This part closes the back of a plastic ionizing bar and carries its two sliding mounts. Measure from the bar's back face and mid-plane.

- Housing: PVC, 32 mm wide, outer corners 4 mm. Its side walls end 5 mm below the back face. Each turns in to a rib 4.6 mm square, centred 5 mm deep and 11 mm off the mid-plane. A web joins rib to wall, 5 to 7.3 mm deep. The part slides on from one end.
- Sliders: T-shaped, 20 mm long; head 13.0 x 4.4 mm, neck 6.0 x 1.2 mm. An M4 screw clamps each against a washer on the back face.
- Inlet end: an ST2.2 earthing screw, on the mid-plane, 9.4 mm deep.
- Electronics start 11.7 mm deep; one board edge, 7 to 9 mm off the mid-plane, comes up to 10 mm.
- Space between end stops: 580.5 mm.

Either slider may pull outward with 50 N. Assembled at 20 °C, used from 0 to 40 °C. We need 3,000 a year.

One constant section with hooks, a slot and a screw port suits an extrusion. I use 6063-T6, anodised and sawn.

The T-slot is 13.4 mm wide and 4.7 mm deep, with a 6.4 mm mouth, so the slider has 0.2 mm each side. The lips are 1.6 mm thick. That is more than the slider's 1.2 mm neck, so the screw squeezes the lips. At 50 N each lip sees 25 x 3.5 / (20 x 1.6² / 6) = 10 MPa.

Two 1.4 mm feet hook behind the housing's ribs with 0.3 mm of play, enough to slide the full length. A ridge on the mid-plane holds a 1.7 mm port for the earthing screw. The port is slit open, so the die needs no thin closed core there.

PVC moves more than aluminium: (70 - 23) x 10⁻⁶ x 580 x 20 = 0.55 mm. The earthing screw fixes the inlet end, and a length of 579.3 mm leaves 1.2 mm free at the other.

The model, in build123d:

```python
"""Rail. x runs along the bar from its middle, with the inlet at the minus end; y runs toward the back face, which lies at WIDTH; z runs from the mid-plane."""

from build123d import *

LENGTH, WIDTH, THICK, CORNER, WALL, PLAY = 600, 62, 32, 4, 2, 0.2
TOP = THICK / 2
INSIDE = TOP - WALL
CAP_DEPTH = 9
SEAT_X = LENGTH / 2 - CAP_DEPTH
PLATE_T = 1.5  # earth plate under the inlet cap
START, END = PLATE_T - SEAT_X, SEAT_X
SEAM_Y = 57
PORT_D, PORT_SLIT, PORT_BOSS = 1.7, 0.9, 4.6  # ports for ST2.2 screws
BACK_SCREWS = [(SEAM_Y, z) for z in (-11, 11)]
EARTH_SCREW = (52.6, 0)  # earths the rail and is its only fixed point
RAIL_PLAY, END_GAP = 0.3, 1.2  # the rail ends short of the stop away from the inlet, as the housing shrinks more in the cold
RAIL_FOOT_Y, SLOT_FLOOR_Y, SLOT_LIP_Y, SLOT_W, SLOT_MOUTH = 53, 55.7, 60.4, 13.4, 6.4


def span(u0, u1, v0, v1, radius=0):
    """A rectangle given by its four sides."""
    with BuildSketch(mode=Mode.PRIVATE) as shape:
        with Locations(((u0 + u1) / 2, (v0 + v1) / 2)):
            Rectangle(u1 - u0, v1 - v0)
        if radius:
            fillet(shape.vertices(), radius)
    return shape.sketch


def outline(grow):
    """The bar's outside section, grown all round."""
    return span(-grow, WIDTH + grow, -TOP - grow, TOP + grow, CORNER + grow)


def back_rib():
    """The wall's turned-in edge: it takes a cap screw, and the rail slides over it."""
    y, z = BACK_SCREWS[1]
    with BuildSketch(mode=Mode.PRIVATE) as rib:
        with Locations((y, z)):
            RectangleRounded(PORT_BOSS, PORT_BOSS, 1.2)
        add(span(y - PORT_BOSS / 2, SEAM_Y, z, TOP))
        fillet(rib.vertices().sort_by_distance((SEAM_Y, z + PORT_BOSS / 2))[0], 0.7)
    return rib.sketch


def rail_section():
    room = offset(back_rib(), RAIL_PLAY, mode=Mode.PRIVATE)
    with BuildSketch() as section:
        add(outline(0))
        add(span(SEAM_Y, WIDTH, 0, TOP), mode=Mode.INTERSECT)
        add(span(SLOT_FLOOR_Y - 1.5, WIDTH, 0, SLOT_W / 2 + 1.5))
        add(span(RAIL_FOOT_Y, SLOT_LIP_Y, SLOT_W / 2, INSIDE - WALL, 0.4))  # foot behind the rib
        add(room, mode=Mode.SUBTRACT)
        add(span(EARTH_SCREW[0] - 1.6, SLOT_FLOOR_Y, 0, PORT_BOSS / 2))
        with Locations(EARTH_SCREW):
            Circle(PORT_D / 2, mode=Mode.SUBTRACT)
            Rectangle(WALL, PORT_SLIT, align=(Align.MAX, Align.CENTER), mode=Mode.SUBTRACT)
        add(span(SLOT_FLOOR_Y, SLOT_LIP_Y, 0, SLOT_W / 2), mode=Mode.SUBTRACT)
        add(span(SLOT_LIP_Y, WIDTH, 0, SLOT_MOUTH / 2), mode=Mode.SUBTRACT)
        mirror(about=Plane.XZ)
        slot = section.vertices().filter_by_position(Axis.Y, -SLOT_W / 2, SLOT_W / 2)
        fillet(slot.filter_by_position(Axis.X, SLOT_FLOOR_Y - PLAY, WIDTH), 0.4)
    return section.sketch


with BuildPart() as rail:
    with BuildSketch(Plane.YZ.offset(START)):
        add(rail_section())
    extrude(amount=END - END_GAP - START)

result = rail.part
```
